This part closes the left rear corner of a patrol robot's welded aluminium body, between the deck, the left side panel and a recess for the charging contacts. Points are given as millimetres left of the middle, behind the middle, and above the floor.

- The deck's edge runs from (88, 340, 357) to (88, 340, 327).
- The recess's edge runs on to (130, 323.5, 263) and (130, 361, 239).
- The lower edge ends at (213, 361, 239).
- The side panel's edge goes from there through (259, 301, 302), (241, 301, 351) and (187, 301, 355), back to the deck.
- An M18 ultrasonic sensor with a 24 mm face looks straight astern, 215 mm left and 309 mm up.
- A reflective strip, 74 × 40 mm, has to lie flat and be seen from above and behind.
- The robot is hired out, so corners get knocked and must be repairable.
- 100 a year.

The outline isn't flat, so the question is where to fold it. The sensor has to look straight astern, which calls for an upright flat square to the heading, 301 mm behind. The strip wants a sloping ledge low down. I let four flats meet at one inner point, 187 mm left and 277 mm up: the sensor's flat, a cheek toward the deck, the ledge, and a triangle that joins the ledge to the side panel.

Four flats round a point can't all be bent from one blank. Three edges are therefore bends, of about 21.5, 53.5 and 60 degrees, and the fourth is a short seam between ledge and triangle.

The sheet is 2 mm 5052, laser-cut and bent at 2 mm radius. At each weld both sheets stand back 0.1 mm, which leaves a root gap of up to 0.2 mm, and the corner can be beaten out after a knock. The sensor's hole is 18.3 mm. Eight upright slots of 4 × 12 mm run along the top.

The model, in OpenSCAD:

```openscad
// Left corner. x is the robot's right, y its heading, z up from the floor; the right corner is built first, and then mirrored.

$fn = 96;
eps = 0.01;

SHEET = 2;
SEAM = 0.1;  // root gap on each side of a weld
X = [1, 0, 0];
Y = [0, 1, 0];
Z = [0, 0, 1];

function unit(v) = v / norm(v);

// The same point on the left side.
function other(p) = [-p.x, p.y, p.z];

// Corners run anticlockwise, seen from outside.
function normal(facet) = unit(cross(facet[1] - facet[0], facet[2] - facet[1]));

// A plane is a point and a normal.
function flat_of(facet) = [facet[0], normal(facet)];
function at_x(x) = [[x, 0, 0], X];
function at_y(y) = [[0, y, 0], Y];
function at_z(z) = [[0, 0, z], Z];

// The point that three planes share.
function meet(a, b, c) =
    let (p = a[1], q = b[1], r = c[1])
    (cross(q, r) * (p * a[0]) + cross(r, p) * (q * b[0]) + cross(p, q) * (r * c[0])) / (p * cross(q, r));

// The angle between two facets, and how far a bend or a mitre stands back from their shared edge.
function fold(a, b) = let (m = normal(a), n = normal(b)) atan2(norm(cross(m, n)), m * n);
function back(a, b) = SHEET * tan(fold(a, b) / 2);

// The corners of a facet after each edge is moved inwards.
function trimmed(facet, backs) =
    let (n = normal(facet), count = len(facet))
    [for (i = [0 : count - 1])
        let (h = (i + count - 1) % count,
             u = facet[i] - facet[h],
             v = facet[(i + 1) % count] - facet[i],
             p = facet[h] + cross(n, unit(u)) * backs[h],
             q = facet[i] + cross(n, unit(v)) * backs[i])
        p + u * ((cross(q - p, v) * n) / (cross(u, v) * n))];

// Puts the origin at a point, with the given x and z directions.
module place(at, x, z) {
    y = cross(z, x);
    multmatrix([[x.x, y.x, z.x, at.x],
                [x.y, y.y, z.y, at.y],
                [x.z, y.z, z.z, at.z],
                [0, 0, 0, 1]])
        children();
}

// On the outside of a facet, at the point with the two given coordinates.
module spot(facet, x, z) {
    n = normal(facet);
    place(meet(flat_of(facet), at_x(x), at_z(z)), unit(X - n * n.x), n)
        children();
}

// Sheet under a facet.
module slab(facet) {
    n = normal(facet);
    x = unit(facet[1] - facet[0]);
    y = cross(n, x);
    place(facet[0], x, n)
        translate([0, 0, -SHEET])
            linear_extrude(SHEET)
                polygon([for (p = facet) [(p - facet[0]) * x, (p - facet[0]) * y]]);
}

// An inward bend, at a radius of SHEET, from edge i of one slab to edge k of the next.
module bend(from, i, to, k) {
    a = from[i];
    b = from[(i + 1) % len(from)];
    d = to[k];
    c = to[(k + 1) % len(to)];
    u = unit(b - a);
    start = max((c - a) * u, 0);
    end = norm(b - a) + min((d - b) * u, 0);
    angle = fold(from, to);
    steps = ceil($fn * angle / 360);
    function arc(r) = [for (s = [0 : steps]) let (w = angle * s / steps) [SHEET - r * cos(w), r * sin(w)]];
    inner = arc(SHEET);
    outer = arc(2 * SHEET);
    tab = eps * [sin(angle), cos(angle)];

    place(a + u * start, normal(from), u)
        linear_extrude(end - start)
            polygon([
                [0, -eps], each inner, inner[steps] + tab,
                outer[steps] + tab, each [for (s = [steps : -1 : 0]) outer[s]], [-SHEET, -eps]
            ]);
}

DECK_Z = 377;
deck_rear = [88, -179, DECK_Z];
brow_top = [88, -340, 357];
brow_low = [88, -340, 327];
TAIL_Y = -301;
LIP_Y = -361;
LIP_Z = 239;
KNEE_Z = 277;
CHEEK_X = 187;
RECESS_X = 130;
RECESS_Y = -291;
tail_top = [241, TAIL_Y, 351];
tail_wide = [259, TAIL_Y, 302];
lip_in = [RECESS_X, LIP_Y, LIP_Z];
lip_out = [213, LIP_Y, LIP_Z];
knee = [CHEEK_X, TAIL_Y, KNEE_Z];
SKIRT_LEAN = 0.05;
skirt_plane = [tail_wide, [1, 0, -SKIRT_LEAN]];

function on_skirt(y, z) = meet(skirt_plane, at_y(y), at_z(z));

waist = on_skirt(68, 263);
hem = on_skirt(-304, 212);
cheek_top = meet(flat_of([deck_rear, brow_top, tail_top]), at_x(CHEEK_X), at_y(TAIL_Y));
cheek_low = meet(flat_of([brow_top, brow_low, knee]), flat_of([lip_in, lip_out, knee]), at_x(RECESS_X));
recess_top = [brow_low.x, RECESS_Y, brow_low.z];
recess_mid = [cheek_low.x, RECESS_Y, cheek_low.z];
recess_low = [lip_in.x, RECESS_Y, lip_in.z];

brow = [brow_low, brow_top, other(brow_top), other(brow_low)];
quarter = [deck_rear, brow_top, cheek_top, tail_top];
shoulder = [tail_top, tail_wide, waist];
heel = [tail_wide, lip_out, hem];
tail = [cheek_top, knee, tail_wide, tail_top];
gore = [knee, lip_out, tail_wide];
cheek = [brow_top, brow_low, cheek_low, knee, cheek_top];
lip = [cheek_low, lip_in, lip_out, knee];
jamb = [brow_low, recess_top, recess_mid, cheek_low];
jamb_foot = [cheek_low, recess_mid, recess_low, lip_in];

// Edges that meet other facets stand back for a weld.
tail_flat = trimmed(tail, [
    back(tail, cheek), back(tail, gore), back(tail, shoulder) + SEAM, back(tail, quarter) + SEAM
]);
cheek_flat = trimmed(cheek, [
    back(cheek, brow) + SEAM, back(cheek, jamb) + SEAM, back(cheek, lip), back(cheek, tail), back(cheek, quarter) + SEAM
]);
gore_flat = trimmed(gore, [SEAM, back(gore, heel) + SEAM, back(gore, tail)]);
lip_flat = trimmed(lip, [back(lip, jamb_foot) + SEAM, 0, SEAM, back(lip, cheek)]);

TAIL_SENSOR = [215, 309];  // x, z
TAIL_SENSOR_D = 18.3;
CORNER_VENT = [12, 4];
CORNER_VENT_Z = 340;
CORNER_VENT_PITCH = 12;

// A hole through one wall, for a place on its outside.
module pierce(d, wall = SHEET) {
    translate([0, 0, -wall - 1])
        cylinder(d = d, h = wall + 2);
}

module corner_vent() {
    translate([0, 0, -SHEET - eps])
        linear_extrude(SHEET + 2 * eps)
            hull()
                for (side = [-1, 1])
                    translate([0, side * (CORNER_VENT[0] - CORNER_VENT[1]) / 2])
                        circle(d = CORNER_VENT[1]);
}

module right_corner() {
    difference() {
        union() {
            slab(tail_flat);
            slab(cheek_flat);
            slab(gore_flat);
            slab(lip_flat);
            bend(tail_flat, 0, cheek_flat, 3);
            bend(tail_flat, 1, gore_flat, 2);
            bend(cheek_flat, 2, lip_flat, 3);
        }
        spot(tail, TAIL_SENSOR[0], TAIL_SENSOR[1])
            pierce(TAIL_SENSOR_D);
        for (k = [0 : 4])
            spot(cheek, 128 + k * CORNER_VENT_PITCH, CORNER_VENT_Z)
                corner_vent();
        for (k = [0 : 2])
            spot(tail, 200 + k * CORNER_VENT_PITCH, CORNER_VENT_Z)
                corner_vent();
    }
}

mirror([1, 0, 0])
    right_corner();
```
